- Underbody of a 110 g ducted quadcopter; 50,000 a year. Origin: plan centre, keel underside; x left, y rear, z up, mm.
- Upper shell: 132×110 outline, R15, edge z 10.7, rebate 0.8 high, 0.55 inside; bosses at z 14.3 take 1.4 screws from below at (±57.2,±47), (±14,±48.5).
- Motors (±38.5,±26): 10 base on z 1.8, three M1.4 on 6.6 circle, 13.5 bell from z 4.3, three 0.7 leads; 46 airway.
- Flight board 24×88, underside z 4.5, screws (±8.8,±41.3).
- Video module 18×22 at (0,−17), z 1.5, 1 W.
- On the floor: 6.5 flow camera (0,0.5), 5 foam (−7.2,0.5), 7 button with 9 flange (0,40), lights (±9,32).
- Aerial: x −63.3, z 9.2; 2 diameter from y −10 to 14, then 0.7 to y 44.
- Camera: 9 wide, 2 pins at y −51.3, z 6.1, each with a 2×1 friction O-ring in 0.8 of room beside the camera; tilted, reaches z −0.3.
- Thrust 0.44 N per motor; falls from 0.75 m.

Almost everything in the aircraft lands on this piece, so it should form all those seats in one shot: moulded ABS, with a 1.0 mm floor and 1.2 mm rim.

- **Motors.** Each base drops into a 10.1 mm bore on a 1.2 mm plate. Three spokes cross the airway, 0.9 mm clear of the bell: 3.2 mm deep under its edge and 7.8 mm just outside it, because landings load them more than 0.44 N of thrust does.
- **Feet.** The mount's rim runs 1 mm below the keel. That keeps the tilted camera off the table and leaves room for the motor screws' heads.
- **Leads.** One spoke is 2.8 mm wide with a 1 mm groove. Three ribs narrow it to about 0.6 mm and pinch the 0.7 mm leads.
- **Closing.** A 0.55 mm lip enters the upper shell's rebate with 0.1 mm of play. The screws go up 3.4 mm wells.
- **Seats.** Posts, frames and open saddles all face up, so parts drop in and the tool needs no slides for them. The video module's 1 W goes mainly up through a gap pad into the flight board's copper; the slots under it only let air reach its underside.

CAD program (FreeCAD, mm):

```python
"""Lower shell."""

import FreeCAD as App
import Part
from FreeCAD import Vector
from math import cos, radians, sin, sqrt, tan


def slope(degrees):
    return tan(radians(degrees))


width, length, height, corner = 132, 110, 20, 15
wall, rim_wall, draft, rib_draft = 1.0, 1.2, 1, 0.75
duct_draft, mount_draft = 1.25, 2
seam_z, reveal = 10.7, 0.2
lip_height = 0.8
lip_wall = 0.55
lower_lean = 6
keel_flat, keel_run, keel_step = 8, 16, 1.0
belly_edge_z, belly_radius, belly_round = 5.3, 480, 0.8
skid_x, skid_z, skid_half, skid_ramp = 61.5, 3.9, 15, 60
skid_rebate = (0.3, 27, 0.7)
foot_height = 1.0  # the motor mounts stand below the keel, from which the body's heights count
fan_x, fan_y = 38.5, 26
throat_r = 23
spokes, spoke_top, spoke_wall = 3, 7.8, 1.2
lead_spoke_angles = {-1: 210, 1: 120}  # the spoke that carries the leads, in the front and the rear left duct
lead_spoke_wall, lead_groove, lead_floor, lead_ramp = 2.8, 1.0, 3.1, (7.5, 12)
pinch_d = 1.2
pinch_gap = 0.55
pinch_radii = (14, 17, 20)
pinch_offset = (lead_groove - pinch_gap) / 2
hub_z = 11.3
motor_d, motor_length = 13.5, 9.5  # across the bell, and from the base to the bell's top, where the fan's hub stands at hub_z
base_d = 10
motor_screws = 3
motor_circle = 6.6
motor_z = hub_z - motor_length
mount_plate, mount_top, mount_play, mount_eye, bell_gap, lead_in = 1.2, 3.2, 0.1, 3, 0.8, 0.3
gusset_from, gusset_to, gusset_angle = 8.5, 19, 24
mount_d = base_d + mount_play + 2 * wall
fans = {
    "front left": (1, -1),
    "front right": (-1, -1),
    "rear right": (-1, 1),
    "rear left": (1, 1),
}
screw_pilot = 1.1
screw_clear = 1.6
boss_d, well_d, well_top = 3.2, 3.4, 14.3
shell_screws = [(sx * x, sy * y) for x, y in ((57.2, 47), (14, 48.5)) for sx in (-1, 1) for sy in (-1, 1)]
board_size, board_z, board_corner = (24, 88, 0.8), 4.5, 1.5
board_top = board_z + board_size[2]
board_screws = [(sx * 8.8, sy * 41.3) for sx in (-1, 1) for sy in (-1, 1)]
board_peg_d, board_play = 2, 0.15
video_size, video_y, video_z, video_vents = (18, 22, 0.8), -17, 1.5, (-22, -19, -16, -13)
video_top = video_z + video_size[2]
flow_y, baro_x, lamp_places, lamp_hole = 0.5, -7.2, [(-9, 32), (9, 32)], 1.6
button_y = 40
button_d = 7
button_flange = 9
button_play = 0.15
antenna_at, antenna_saddle_y = (-63.3, -10, 9.2), (-6, 9)
sleeve_d = 2
sleeve_length = 24
baro_pad = (5, 5, 3.5)
pivot_y = -51.3
pivot_z = 6.1
camera_width = 9
barrel_d = 5
pivot_d = 2
pivot_play = 0.1
camera_gap = 0.2
notch_end = -48.3
module_size = 6.5
module_play = 0.2
ribbon_width = 4.4
ring_room = 0.8
cheek_wall = 1.2
cheek_end = -48
cheek_x = camera_width / 2 + ring_room
fan_axes = [(sx * fan_x, sy * fan_y) for sx, sy in fans.values()]
top = seam_z - reveal
UP = Vector(0, 0, 1)


def placed(shape, places):
    """Copies of a shape at places in plan."""
    return [shape.translated(Vector(x, y, 0)) for x, y in places]


def upright(points, y=0):
    """A face from (x, z) points, parallel to the XZ plane."""
    corners = [Vector(x, y, z) for x, z in points]
    return Part.Face(Part.makePolygon(corners + corners[:1]))


def turned(points):
    """A solid of revolution about Z from (radius, z) points."""
    return upright(points).revolve(Vector(0, 0, 0), UP, 360)


def rectangle(size, at, z):
    x, y = size[0] / 2, size[1] / 2
    corners = [Vector(at[0] + sx * x, at[1] + sy * y, z) for sx, sy in ((-1, -1), (1, -1), (1, 1), (-1, 1))]
    return Part.makePolygon(corners + corners[:1])


def slot(overall, across):
    """A slot's face, lengthwise along x."""
    r = across / 2
    x = overall / 2 - r
    return Part.Face(Part.Wire([
        Part.makeLine(Vector(-x, -r, 0), Vector(x, -r, 0)),
        Part.Arc(Vector(x, -r, 0), Vector(x + r, 0, 0), Vector(x, r, 0)).toShape(),
        Part.makeLine(Vector(x, r, 0), Vector(-x, r, 0)),
        Part.Arc(Vector(-x, r, 0), Vector(-x - r, 0, 0), Vector(-x, -r, 0)).toShape(),
    ]))


def plan(inset, z):
    """The body's outline, drawn in by inset."""
    r = corner - inset
    x, y = width / 2 - corner, length / 2 - corner
    arcs = [
        Part.makeCircle(r, Vector(sx * x, sy * y, z), UP, angle, angle + 90)
        for sx, sy, angle in ((1, 1, 0), (-1, 1, 90), (-1, -1, 180), (1, -1, 270))
    ]
    edges = []
    for arc, following in zip(arcs, arcs[1:] + arcs[:1]):
        edges += [arc, Part.makeLine(arc.Vertexes[-1].Point, following.Vertexes[0].Point)]
    return Part.Wire(edges)


def lower_skin(side=0.0, floor=0.0):
    """The lower body with its keel and side ridges, less side at the walls and floor at the belly."""
    half, bend = width / 2, (keel_flat + keel_run) / 2
    walls = Part.makeLoft([plan(side, top), plan(side + seam_z * slope(lower_lean), top - seam_z)], True, True)

    # Middle of the belly's arc, which bulges downward
    run, rise = half - keel_run, belly_edge_z - keel_step
    chord = sqrt(run**2 + rise**2)
    sagitta = belly_radius - sqrt(belly_radius**2 - (chord / 2) ** 2)
    mid_x = (keel_run + half) / 2 + sagitta * rise / chord
    mid_z = (keel_step + belly_edge_z) / 2 - sagitta * run / chord

    def point(x, z):
        return Vector(x, -length, floor + z)

    def flank(sign):
        """The belly's curves on one side, from the keel outward."""
        bezier = Part.BezierCurve()
        bezier.setPoles([
            point(sign * keel_flat, 0),
            point(sign * bend, 0),
            point(sign * bend, 0.85 * keel_step),
            point(sign * keel_run, keel_step),
        ])
        arc = Part.Arc(point(sign * keel_run, keel_step), point(sign * mid_x, mid_z), point(sign * half, belly_edge_z))
        return [bezier.toShape(), arc.toShape()]

    keel = Part.makeLine(point(-keel_flat, 0), point(keel_flat, 0))
    left_bezier, left_arc = flank(-1)
    above = [
        Part.makeLine(start, end)
        for start, end in (
            (point(half, belly_edge_z), point(half + 1, belly_edge_z)),
            (point(half + 1, belly_edge_z), Vector(half + 1, -length, height)),
            (Vector(half + 1, -length, height), Vector(-half - 1, -length, height)),
            (Vector(-half - 1, -length, height), point(-half - 1, belly_edge_z)),
            (point(-half - 1, belly_edge_z), point(-half, belly_edge_z)),
        )
    ]
    profile = Part.Face(Part.Wire([keel] + flank(1) + above + [left_arc, left_bezier]))
    skin = walls.common(profile.extrude(Vector(0, 2 * length, 0))).Solids[0]
    if not side:
        # The belly's rim, without the edges that run along the keel
        rim = [e for e in skin.Edges if e.CenterOfMass.z < belly_edge_z and e.CenterOfMass.Length > 2 * keel_run]
        skin = skin.makeFillet(belly_round, rim)

    ridges = []
    for sign in (-1, 1):
        at = (sign * half, 0)
        foot = rectangle((2 * (half - skid_x - floor), 2 * skid_half - floor), at, skid_z + floor)
        head = rectangle(
            (2 * (half - skid_x - floor + 0.4), 2 * (skid_half + 2.2 * slope(skid_ramp)) - floor), at, skid_z + floor + 2.2
        )
        ridges.append(Part.makeLoft([foot, head], True, True).common(walls))
    return skin.multiFuse(ridges).removeSplitter()


def block(size, at, z0, z1, taper=rib_draft):
    """A rib or pocket that has its size at z0 and narrows toward z1."""
    less = 2 * abs(z1 - z0) * slope(taper)
    return Part.makeLoft([rectangle(size, at, z0), rectangle((size[0] - less, size[1] - less), at, z1)], True, True)


def peg(d, z0, z1, taper=rib_draft):
    """A boss or cored hole that has its diameter at z0 and narrows toward z1."""
    return turned([(0, z0), (d / 2, z0), (d / 2 - abs(z1 - z0) * slope(taper), z1), (0, z1)])


def pilot_hole(z0, z1):
    """A screw's cored hole with a lead-in at z0."""
    way, r = (1 if z1 > z0 else -1), screw_pilot / 2
    return turned([(0, z0), (r + 0.2, z0), (r, z0 + way * 0.3), (r - 0.03, z1), (0, z1)])


def cheek(z0, z1, y0):
    """One half of the left camera bearing: a wall from z0 to z1, with an upright face for the friction ring."""
    way, lean = (1 if z1 > z0 else -1), abs(z1 - z0) * slope(rib_draft)
    half = upright([
        (cheek_x, z0),
        (cheek_x, z0 + way * 2.2),
        (cheek_x - lean + 0.02, z1),
        (cheek_x + cheek_wall + lean, z1),
        (cheek_x + cheek_wall, z0),
    ], y0).extrude(Vector(0, cheek_end - y0, 0))
    half = half.common(block((width, cheek_end - y0 - 2 * lean), (0, (cheek_end + y0) / 2), z0, z1, -rib_draft))
    pivot = Part.makeCylinder(
        pivot_d / 2 + pivot_play, 4 * cheek_wall, Vector(cheek_x - 2 * cheek_wall, pivot_y, pivot_z), Vector(1, 0, 0)
    )
    return half.cut(pivot)


def lead_spoke(side, end):
    """The direction of the spoke that carries a motor's leads."""
    return lead_spoke_angles[end] if side > 0 else 180 - lead_spoke_angles[end]


def gusset():
    """The cone under a duct along which the spokes deepen toward the motor's mount"""
    rise = (gusset_to - gusset_from) * slope(gusset_angle)
    return turned([(0, 0), (gusset_from, 0), (gusset_to, rise), (gusset_to, spoke_top + 1), (0, spoke_top + 1)])


def airway(side, end):
    """The air in one lower duct, round the motor's mount and its three spokes, which stand clear of the motor's bell."""
    clear = motor_d / 2 + bell_gap
    solid = [peg(mount_d, mount_top, -1, -mount_draft)]
    for k in range(spokes):
        spoke = block((throat_r, spoke_wall if k else lead_spoke_wall), (throat_r / 2 + 2, 0), spoke_top, -1, -draft)
        solid.append(spoke.rotated(Vector(0, 0, 0), UP, lead_spoke(side, end) + 360 * k / spokes))
    bell = turned([
        (0, mount_top), (clear - 0.4, mount_top), (clear, mount_top + 0.6), (clear + 1, spoke_top + 1), (0, spoke_top + 1)
    ])
    return peg(2 * throat_r, seam_z, -1, duct_draft).cut(solid).fuse(bell)


def motor_holes():
    """The places of a motor's screws, with its leads along x."""
    angles = [radians(180 / motor_screws + 360 * k / motor_screws) for k in range(motor_screws)]
    return [(motor_circle / 2 * cos(a), motor_circle / 2 * sin(a)) for a in angles]


def motor_seat():
    """The pilot bore for the motor's base, its screw holes, and along x the groove for its leads, with three ribs that pinch them"""
    r = (base_d + mount_play) / 2
    groove = block((throat_r, lead_groove), (throat_r / 2 + 2, 0), motor_z, seam_z + 1, -rib_draft)
    ramp = upright([
        (lead_ramp[0], motor_z), (2 * throat_r, motor_z), (2 * throat_r, lead_floor), (lead_ramp[1], lead_floor)
    ], -lead_groove).extrude(Vector(0, 2 * lead_groove, 0))
    pinches = [(x, (-1) ** k * ((pinch_gap + pinch_d) / 2 - pinch_offset)) for k, x in enumerate(pinch_radii)]
    groove = groove.cut(ramp).cut(placed(peg(pinch_d, lead_floor, spoke_top), pinches))
    bore = turned([
        (0, -1),
        (mount_eye / 2, -1),
        (mount_eye / 2, motor_z),
        (r, motor_z),
        (r + 0.02, mount_top - lead_in),
        (r + lead_in, mount_top),
        (0, mount_top),
    ])
    return groove.multiFuse([bore] + placed(Part.makeCylinder(screw_clear / 2, 2 * motor_z), motor_holes()))


def motor_foot():
    """The rim under a motor's mount, on which the drone stands"""
    foot = peg(mount_d, 0, -foot_height, mount_draft)
    return foot.makeFillet(lead_in, [e for e in foot.Edges if e.CenterOfMass.z < -foot_height + 0.01])


def foot_hollow():
    """The room within a foot for the heads of the motor's screws."""
    return peg(base_d, motor_z - mount_plate, -2 * foot_height, -mount_draft)


def video_cradle():
    """Four corner brackets that carry the video module clear of the vents"""
    across, along = video_size[0] + 2 * board_play, video_size[1] + 2 * board_play
    at = (0, video_y)
    cradle = block((across + 2 * wall, along + 2 * wall), at, video_top, 0, -draft)
    for pocket in (
        block((across, along), at, video_z, video_top, -draft),
        block((across + 2 * lead_in, along + 2 * lead_in), at, video_top, video_top - 2 * lead_in, 30),
        block((across - 4, 2 * along), at, 0, video_top, -draft),
        block((2 * across, along - 4), at, 0, video_top, -draft),
    ):
        cradle = cradle.cut(pocket)
    return cradle


def screw_wells():
    """The wells in the belly, up which the shell screws go."""
    well = peg(well_d, well_top - wall, -1, -rib_draft).fuse(peg(screw_clear, well_top + 1, well_top - 2, 0))
    return placed(well, shell_screws)


def camera_notch():
    return block((camera_width + 2 * camera_gap, 2 * (length / 2 + notch_end + 1)), (0, -length / 2 - 1), -1, seam_z + 2, -rib_draft)


shell = lower_skin().cut(lower_skin(rim_wall, wall))

# Lip that locates the upper shell
lip_rise = Vector(0, 0, reveal + lip_height)
lip = Part.Face(plan(rim_wall - lip_wall, top)).extrude(lip_rise)
lip = lip.cut(Part.Face(plan(rim_wall, top)).extrude(lip_rise))
shell = shell.fuse(lip)

inside = placed(peg(2 * (throat_r + wall), seam_z, 0, -duct_draft), fan_axes)
# Screw wells, board posts and corner pegs, button guide, frames for the flow camera and the barometer's foam,
# the video module's cradle, antenna saddles and camera bearings
inside += placed(peg(well_d + 2 * wall, well_top, 0, -rib_draft), shell_screws)
inside += placed(peg(boss_d, board_z, 0, -rib_draft), board_screws)
reach = (board_corner + board_play + board_peg_d / 2) * cos(radians(45)) - board_corner
board_corners = [(sx * (board_size[0] / 2 + reach), sy * (board_size[1] / 2 + reach)) for sx in (-1, 1) for sy in (-1, 1)]
inside += placed(peg(board_peg_d, board_top, 0, -rib_draft), board_corners)
inside += placed(peg(board_peg_d, board_top, board_top + 0.8, 25), board_corners)

guide = peg(button_flange + 2 * button_play + 2 * wall, 2.4, 0, -draft)
guide = guide.cut(peg(button_flange + 2 * button_play, 0, 2.4, -draft))
inside += placed(guide, [(0, button_y)])

frame = module_size + module_play
frames = block((frame + 2 * rim_wall, frame + 2 * rim_wall), (0, flow_y), 3, 0, -draft)
frames = frames.fuse(
    block((baro_pad[0] + module_play + 2 * rim_wall, baro_pad[1] + module_play + 2 * rim_wall), (baro_x, flow_y), 3, 0, -draft)
)
for pocket in (
    block((baro_pad[0] + module_play, baro_pad[1] + module_play), (baro_x, flow_y), 0, 3, -mount_draft),
    block((frame, frame), (0, flow_y), 0, 3, -draft),
    block((frame + 2 * lead_in, frame + 2 * lead_in), (0, flow_y), 3, 3 - 2 * lead_in, 30),
    block((ribbon_width, 3), (0, flow_y - frame / 2), 0, 3, -draft),
):
    frames = frames.cut(pocket)
inside += [frames, video_cradle()]

sleeve = Part.makeCylinder(sleeve_d / 2 + 0.03, sleeve_length, Vector(*antenna_at), Vector(0, 1, 0))
for y in antenna_saddle_y:
    inside.append(block((sleeve_d + 2 * rim_wall, rim_wall), (antenna_at[0], y), antenna_at[2], 0, -draft).cut(sleeve))
saddle = cheek(pivot_z, 0, -length / 2)
inside += [saddle, saddle.mirror(Vector(0, 0, 0), Vector(1, 0, 0))]

room = lower_skin(rim_wall / 2, wall / 2).fuse(block((width, length), (0, 0), top, height, 0))
inside = inside[0].multiFuse(inside[1:]).removeSplitter().common(room)
shell = shell.fuse(inside).removeSplitter()

for side, end in fans.values():
    at = Vector(side * fan_x, end * fan_y, 0)
    shell = shell.fuse(gusset().translated(at))
    shell = shell.cut(airway(side, end).translated(at))
    shell = shell.fuse(motor_foot().translated(at))
    shell = shell.cut(foot_hollow().translated(at))
    shell = shell.cut(motor_seat().rotated(Vector(0, 0, 0), UP, lead_spoke(side, end)).translated(at))

shell = shell.cut(screw_wells())
shell = shell.cut(camera_notch())
shell = shell.cut(placed(pilot_hole(board_z, wall + 0.1), board_screws))

# Rebate along each side ridge
face_x = width / 2 - (top - skid_z) * slope(lower_lean)
deep, long, high = skid_rebate
shell = shell.cut([
    Part.makeBox(2 * deep, long, 2 * high, Vector(x - deep, -long / 2, skid_z - high)) for x in (face_x, -face_x)
])

# Openings for the button, the flow camera, the status lights and the video module's air
through = wall + 1.5
openings = placed(Part.makeCylinder(button_d / 2 + button_play, through), [(0, button_y)])
openings += placed(Part.makeCylinder((barrel_d + module_play) / 2, through), [(0, flow_y)])
openings += placed(Part.makeCylinder(lamp_hole / 2, through), lamp_places)
openings += placed(slot(12, 1.2).extrude(Vector(0, 0, through)), [(0, y) for y in video_vents])
shell = shell.cut([opening.translated(Vector(0, 0, -1)) for opening in openings])

result = shell.removeSplitter()
Part.show(result)
```
